Body of a robot-carried pneumatic gripper whose three jaws slide radially, driven by a wedge on a central piston rod. Depths run from the jaw face; 500 a year.

- Jaws at 60°, 180° and 300°: 26.94 mm wide, 37.7 mm deep, 37.4 mm over three ribs a side at depths 13, 20.5 and 28 mm, 3.42 mm thick at 16.25 mm from the jaw's middle, flanks 12°. Closed, they end at radius 92.5 mm; travel 8 mm; tipping moment 280 N·m each.
- Wedge: reaches radius 38 mm and depth 42.5 mm; rod 31.96 mm, to be sealed.
- Piston rises to depth 64 mm.
- Cylinder: 160 mm outside, joint at depth 81 mm, spigot 131.94 mm up to depth 64.5 mm, six M6 screws at radius 73 mm from 30°. A 4 mm clocking pin stands 3 mm out of it at radius 73 mm, 300°. Its two 3 mm air ways meet the joint at radius 71 mm, at 105° and 135°, each with a 3.5 x 1.5 mm O-ring; the one at 105° leads under the piston, to open the jaws.
- Spring pairs, 35 mm outside, at radius 39.5 mm. Outer and inner seats at depths 32 and 29 mm (0°, 120°, 240°), 47.5 and 46.5 mm under the jaws.
- M8 mounting screws: radius 73 mm at 0°, 120°, 240°.
- Two G1/8 ports, 6.5 bar.
- Cover plate: 75 mm across, 2 mm thick, flush with the jaw face; three M3 screws at radius 25 mm at 0°, 120°, 240°.
- Two magnetic switches, in 4 mm C-slots that run on from the cylinder at radius 70.7 mm, 3.3 mm to either side of 258°.
- Name plate: 44 x 12 x 0.5 mm, glued into the jaw face.
- Optional pressure star, on the jaw face: three seats at radius 50 mm at 0°, 120°, 240°, 14 mm across and 26 mm deep, widened to 21 mm for the top 3 mm; an M5 screw from outside, at depth 14 mm, holds it in each.

The housing must guide three heavily tipped jaws and hold air right beside them, at low mass. I turn and mill it from 7075-T6 and hard anodise it, so the guides can be cut straight into the body.

- The 190 mm diameter gives a closed jaw its full length of guide. Slots are 27 mm wide and 38 mm deep, with grooves 38 mm across.
- The spring pockets are 36 mm wide and rise between and under the guides, which saves height. Between the guides, only the narrower 26.5 mm step for the inner spring goes past depth 32 mm. That leaves about 2 mm to the groove tips.
- The wedge's room ends at depth 44 mm, 2.5 mm above the nearest spring step.
- The rod runs in a 20 mm long bore with a seal groove in it.
- Three flats step down to a flange at depth 26 mm, where the M8 heads are reached from the jaw side.

The model, in FreeCAD:

```python
"""Housing."""

import math
import FreeCAD as App
import Part
from FreeCAD import Vector

JAW_ANGLES = (180, 300, 60)
FLAT_ANGLES = (0, 120, 240)
EDGE = 0.5
LEAD_W, LEAD_L = 0.6, 1.6  # lead-in wherever a seal passes
COVER_TAP = (3, 0.5, 2.5, 7.5, 9.5)
STAR_TAP = (5, 0.8, 4.2, 10, 12)
CYLINDER_TAP = (6, 1, 5, 14, 17)
PORT_TAP = (9.73, 0.907, 8.8, 6.5, 10.5)  # G1/8 to ISO 228
HOUSING_D, HOUSING_H = 190, 81
BARREL_D = 160
FLANGE_FLAT, FLANGE_TOP, FLANGE_UNDER = 83.5, 26, 40
HEAD_FLAT, BEVEL_W, BEVEL_ANGLE = 72.5, 4.5, 30
BEVEL_H = BEVEL_W / math.tan(math.radians(BEVEL_ANGLE))
MOUNT_R, MOUNT_D, SCALLOP_D = 73, 9, 16.5  # three M8 screws to the robot's adapter plate
STAR_R, STAR_D, STAR_DEPTH = 50, 14, 26  # seats for the optional pressure star
STAR_SEAT_D, STAR_SEAT_DEPTH, STAR_SEAT_EDGE, STAR_SCREW_DEPTH = 21, 3, 0.3, 14
RECESS_D = 76
PLATE_L, PLATE_W, PLATE_T, PLATE_GAP = 44, 12, 0.5, 0.3
PLATE_ANGLE, PLATE_AT = 120, (57.5, 35.5)
ROOM_D, ROOM_DEPTH, ROOM_REACH = 36, 44, 33  # room for the wedge hook
CEILING_DEPTH = 64
ROD_BORE, ROD_SEAL_DEPTH = 32, 58
GLAND_DEPTH, GLAND_W = 3.2, 4
ROD_GROOVE_D = ROD_BORE + 2 * GLAND_DEPTH
SPRING_R, POCKET_D, POCKET_LEAD = 39.5, 36, 1
MAIN_POCKETS = (FLAT_ANGLES, 32, 29, 26.5, 19.4)
SIDE_POCKETS = (JAW_ANGLES, 47.5, 46.5, 28, 22)
SPRING_POCKETS = (MAIN_POCKETS, SIDE_POCKETS)
SLOT_W = 27
SLOT_DEPTH, GROOVE_SPAN = 38, 38
RIB_COUNT, RIB_PITCH, RIB_FIRST = 3, 7.5, 13
RIB_T = 3.5
FLANK_ANGLE = 12
RIB_DEPTHS = [RIB_FIRST + k * RIB_PITCH for k in range(RIB_COUNT)]
OPEN_PORT_ANGLE, CLOSE_PORT_ANGLE = 105, 135
PORT_ANGLES = (OPEN_PORT_ANGLE, CLOSE_PORT_ANGLE)
PORT_DEPTH, PORT_FACE_R, PORT_FACE_D = 59, 79, 17
AIR_D = 3
AIR_R = 71
AIR_CROSS_D, AIR_INNER_R = 5, 46  # the closing way ends in a spring pocket
AIR_SEAT_D = 6.5
AIR_SEAT_DEPTH = 1.2
CHANNEL_ANGLE, CHANNEL_W = 258, 14
CHANNEL_FLOOR_R = 73.5
C_SLOT_R, C_SLOT_D, C_SLOT_NECK, C_SLOT_L = 70.7, 4.3, 3.2, 29
C_SLOT_SIDES = (-3.3, 3.3)
ENTRY_W, ENTRY_L, ENTRY_DEPTH = 5, 27, 42  # lets a switch into its slot while the gripper is bolted on
SPIGOT_BORE = 132
CYLINDER_SCREW_ANGLES = range(30, 360, 60)
PIN_HOLE_D, PIN_HOLE_DEPTH = 4.1, 3.5
CYLINDER_PIN_ANGLE = 300
COVER_T = 2
COVER_SCREW_R = 25
ORIGIN, UP, DOWN = Vector(0, 0, 0), Vector(0, 0, 1), Vector(0, 0, -1)


def polar(radius, angle, z=0):
    """The point at radius along a ray."""
    return App.Rotation(UP, angle).multVec(Vector(radius, 0, z))


def radial(radius, angle, z):
    """The matrix of a frame that faces outward along a ray, with its x down."""
    turn = App.Rotation(UP, angle) * App.Rotation(Vector(0, 1, 0), 90)
    return App.Placement(polar(radius, angle, z), turn).toMatrix()


def outline(points):
    return Part.Face(Part.makePolygon(points + points[:1]))


def slot(length, width):
    """A slot's face along x, with length between the centres of its ends."""
    x, r = length / 2, width / 2
    return Part.Face(Part.Wire([
        Part.LineSegment(Vector(-x, -r, 0), Vector(x, -r, 0)).toShape(),
        Part.Arc(Vector(x, -r, 0), Vector(x + r, 0, 0), Vector(x, r, 0)).toShape(),
        Part.LineSegment(Vector(x, r, 0), Vector(-x, r, 0)).toShape(),
        Part.Arc(Vector(-x, r, 0), Vector(-x - r, 0, 0), Vector(-x, -r, 0)).toShape()]))


def groove(face_d, root_d, z, width):
    """The corners of a ring groove, going up."""
    return [(face_d / 2, z - width / 2), (root_d / 2, z - width / 2), (root_d / 2, z + width / 2), (face_d / 2, z + width / 2)]


def flank(y):
    """Half the thickness of a guide rib at y from the jaw's middle."""
    return RIB_T / 2 - (y - (SLOT_W + GROOVE_SPAN) / 4) * math.tan(math.radians(FLANK_ANGLE))


def ribs(root, tip, face_z):
    """The corners of one side's ribs, going down."""
    return [(y, face_z - depth + way * flank(y)) for depth in RIB_DEPTHS for y, way in ((root, 1), (tip, 1), (tip, -1), (root, -1))]


def both_sides(points):
    return points + [(-y, z) for y, z in reversed(points)]


def guide_section():
    return both_sides([(SLOT_W / 2, 0), *ribs(SLOT_W / 2, GROOVE_SPAN / 2, 0), (SLOT_W / 2, -SLOT_DEPTH)])


def on_guide_mouth(edge):
    at = edge.valueAt((edge.FirstParameter + edge.LastParameter) / 2)
    return (math.hypot(at.x, at.y) > HOUSING_D / 2 - EDGE / 4 and at.z > -SLOT_DEPTH - EDGE
            and min(abs(App.Rotation(UP, -angle).multVec(at).y) for angle in JAW_ANGLES) < GROOVE_SPAN / 2 + EDGE)


def mouth(d, at, way, edge=EDGE):
    """The chamfer of a hole that starts at a point and goes one way."""
    return Part.makeCone(d / 2 + edge, d / 2 - edge, 2 * edge, at, way)


def stepped(wide_d, wide_depth, d, depth, at, way):
    """The room of a hole with a wider start."""
    return Part.makeCylinder(wide_d / 2, wide_depth, at, way).fuse(Part.makeCylinder(d / 2, depth, at, way))


def tapped(tap, at, way):
    """The room of a tapped hole."""
    thread, _, core, thread_depth, drill_depth = tap
    return stepped(thread, thread_depth, core, drill_depth, at, way)


rim, barrel, skirt, rod = HOUSING_D / 2, BARREL_D / 2, SPIGOT_BORE / 2, ROD_BORE / 2

profile = [
    (ROOM_D / 2, -COVER_T), (RECESS_D / 2, -COVER_T), (RECESS_D / 2, 0), (rim - EDGE, 0), (rim, -EDGE),
    (rim, EDGE - FLANGE_UNDER), (rim - EDGE, -FLANGE_UNDER), (barrel, -FLANGE_UNDER),
    (barrel, EDGE - HOUSING_H), (barrel - EDGE, -HOUSING_H), (skirt + LEAD_W, -HOUSING_H), (skirt, LEAD_L - HOUSING_H),
    (skirt, -CEILING_DEPTH), (rod + EDGE, -CEILING_DEPTH), (rod, EDGE - CEILING_DEPTH),
    *groove(ROD_BORE, ROD_GROOVE_D, -ROD_SEAL_DEPTH, GLAND_W),
    (rod, -ROOM_DEPTH - EDGE), (rod + EDGE, -ROOM_DEPTH), (ROOM_D / 2, -ROOM_DEPTH)]
housing = outline([Vector(r, 0, z) for r, z in profile]).revolve(ORIGIN, UP, 360)

# Bevelled flats that step down to the mounting flange
step = [(HEAD_FLAT - BEVEL_W, 0), (rim + 1, 0), (rim + 1, -FLANGE_UNDER), (FLANGE_FLAT, -FLANGE_UNDER),
        (FLANGE_FLAT, -FLANGE_TOP), (HEAD_FLAT, -FLANGE_TOP), (HEAD_FLAT, -BEVEL_H)]
flat = outline([Vector(x, -rim, z) for x, z in step]).extrude(Vector(0, 2 * rim, 0))
for angle in FLAT_ANGLES:
    housing = housing.cut(flat.rotated(ORIGIN, UP, angle))
housing = housing.removeSplitter()

# Jaw guides with a lead-in round their mouths, and the wedge hook's room under them
guide = outline([Vector(0, y, z) for y, z in guide_section()]).extrude(Vector(rim + 1, 0, 0))
for angle in JAW_ANGLES:
    housing = housing.cut(guide.rotated(ORIGIN, UP, angle))
housing = housing.removeSplitter()
housing = housing.makeChamfer(EDGE, [e for e in housing.Edges if on_guide_mouth(e)])
room = slot(ROOM_REACH, SLOT_W).extrude(Vector(0, 0, ROOM_DEPTH - SLOT_DEPTH))
room.translate(Vector(ROOM_REACH / 2, 0, -ROOM_DEPTH))
for angle in JAW_ANGLES:
    housing = housing.cut(room.rotated(ORIGIN, UP, angle))
housing = housing.removeSplitter()

# Holes and the name plate's pocket in the jaw face
holes = []
for a in FLAT_ANGLES:
    holes.append(stepped(SCALLOP_D, FLANGE_TOP, MOUNT_D, HOUSING_H, polar(MOUNT_R, a), DOWN))
    holes.append(stepped(STAR_SEAT_D, STAR_SEAT_DEPTH, STAR_D, STAR_DEPTH, polar(STAR_R, a), DOWN))
    holes.append(mouth(STAR_SEAT_D, polar(STAR_R, a), DOWN, STAR_SEAT_EDGE))
    holes.append(tapped(COVER_TAP, polar(COVER_SCREW_R, a, -COVER_T), DOWN))
housing = housing.cut(holes).removeSplitter()
housing = housing.cut([
    Part.makeCylinder(STAR_TAP[0] / 2, SCALLOP_D / 2 + STAR_TAP[3], polar(MOUNT_R, a, -STAR_SCREW_DEPTH), polar(-1, a))
    for a in FLAT_ANGLES]).removeSplitter()
plate = slot(PLATE_L - PLATE_W, PLATE_W + 2 * PLATE_GAP).extrude(Vector(0, 0, -PLATE_T))
plate.rotate(ORIGIN, UP, 90)
plate.translate(Vector(*PLATE_AT, 0))
housing = housing.cut(plate.rotated(ORIGIN, UP, PLATE_ANGLE)).removeSplitter()

# Spring pockets and the joint to the cylinder
for angles, outer_seat, inner_seat, step_d, _ in SPRING_POCKETS:
    pockets = []
    for a in angles:
        at = polar(SPRING_R, a, -CEILING_DEPTH)
        pockets.append(stepped(POCKET_D, CEILING_DEPTH - outer_seat, step_d, CEILING_DEPTH - inner_seat, at, UP))
        pockets.append(mouth(POCKET_D, at, UP, POCKET_LEAD))
    housing = housing.cut(pockets).removeSplitter()
holes = [tapped(CYLINDER_TAP, polar(MOUNT_R, a, -HOUSING_H), UP) for a in CYLINDER_SCREW_ANGLES]
pin_at = polar(MOUNT_R, CYLINDER_PIN_ANGLE, -HOUSING_H)
holes.append(Part.makeCylinder(PIN_HOLE_D / 2, PIN_HOLE_DEPTH, pin_at, UP))
holes.append(mouth(PIN_HOLE_D, pin_at, UP))
housing = housing.cut(holes).removeSplitter()

# Air ports and ways
for a in PORT_ANGLES:
    at = polar(PORT_FACE_R, a, -PORT_DEPTH)
    housing = housing.cut(Part.makeCylinder(PORT_FACE_D / 2, rim - barrel, at, polar(1, a)))
    housing = housing.cut(tapped(PORT_TAP, at, polar(-1, a)))
housing = housing.cut(Part.makeCylinder(
    AIR_CROSS_D / 2, PORT_FACE_R - AIR_INNER_R,
    polar(PORT_FACE_R, CLOSE_PORT_ANGLE, -PORT_DEPTH), polar(-1, CLOSE_PORT_ANGLE)))
for a in PORT_ANGLES:
    housing = housing.cut(stepped(
        AIR_SEAT_D, AIR_SEAT_DEPTH, AIR_D, HOUSING_H - PORT_DEPTH, polar(AIR_R, a, -HOUSING_H), UP))
housing = housing.removeSplitter()

# The sensor channel runs up through the flange
channel_l = HOUSING_H - FLANGE_TOP
channel = slot(channel_l, CHANNEL_W).extrude(Vector(0, 0, rim - CHANNEL_FLOOR_R))
housing = housing.cut(channel.transformed(radial(CHANNEL_FLOOR_R, CHANNEL_ANGLE, channel_l / 2 - HOUSING_H))).removeSplitter()
for side in C_SLOT_SIDES:
    c_slot = Part.makeCylinder(C_SLOT_D / 2, C_SLOT_L, Vector(C_SLOT_R, side, -HOUSING_H))
    neck = Part.makeBox(C_SLOT_D, C_SLOT_NECK, C_SLOT_L, Vector(C_SLOT_R, side - C_SLOT_NECK / 2, -HOUSING_H))
    c_slot = c_slot.fuse(neck).removeSplitter()
    housing = housing.cut(c_slot.rotated(ORIGIN, UP, CHANNEL_ANGLE))
housing = housing.removeSplitter()
for side in C_SLOT_SIDES:
    entry = slot(ENTRY_L - ENTRY_W, ENTRY_W).extrude(Vector(0, 0, barrel - C_SLOT_R))
    entry.translate(Vector(0, side, 0))
    housing = housing.cut(entry.transformed(radial(C_SLOT_R - C_SLOT_D / 2, CHANNEL_ANGLE, -ENTRY_DEPTH)))
housing = housing.removeSplitter()

result = housing
Part.show(result)
```
